- The piece that a 4 mm safety rope is tied round, on a robot that climbs windows.
- Datum: midway between two M3 bolts, 26 mm apart, on the flat plastic seats that they pass through.
- The seats lie in a notch 38 mm wide. Its inner wall is 11.5 mm from the bolts' line; the product's outer face is 6 mm the other way and must not be passed.
- Between the seats is a slot 14 mm wide and 6.5 mm deep for the rope.
- Load: 700 N, once, when the rope catches a fall. It pulls toward the open side or straight off the seats.
- Rain and detergent; nothing may cut the rope.
- 20,000 a year.

A pull straight off the seats is the hard case, because the part then bends across its thin side. A flat bar, 11 mm wide and 3.04 mm thick, spans the 26 mm between them: 700 x 26 / 4 = 4,550 N·mm, over 16.9 mm³, gives 269 MPa. S355 yields at 355 MPa. Pulled toward the open side, the bar bends on edge and sees only 74 MPa.

The 11 mm width stops 0.5 mm short of the outer face and leaves 6 mm to the inner wall, enough for the rope. The 37 mm length fits the notch and leaves steel outside the 3.4 mm bolt holes.

The bar is pierced and blanked from strip in one tool. Tumbling then rounds the edges for the rope, and zinc plating protects them from the wet.

CAD program (OpenSCAD, mm):

```openscad
// Rope anchor. The rope is tied round this bar, nearly in line with the centre of mass.

$fn = 96;

SIDES = [1, -1];
ANCHOR_T = 3.04;
ANCHOR_W = 11;
ANCHOR_L = 37;
ANCHOR_R = 3;
ANCHOR_X = 13;
BOLT_HOLE = 3.4;
eps = 0.01;

module oblong(w, l, r) {
    offset(r = r)
        square([w - 2 * r, l - 2 * r], center = true);
}

difference() {
    linear_extrude(ANCHOR_T)
        oblong(ANCHOR_L, ANCHOR_W, ANCHOR_R);

    for (sx = SIDES)
        translate([sx * ANCHOR_X, 0, -eps])
            cylinder(d = BOLT_HOLE, h = ANCHOR_T + 2 * eps);
}
```
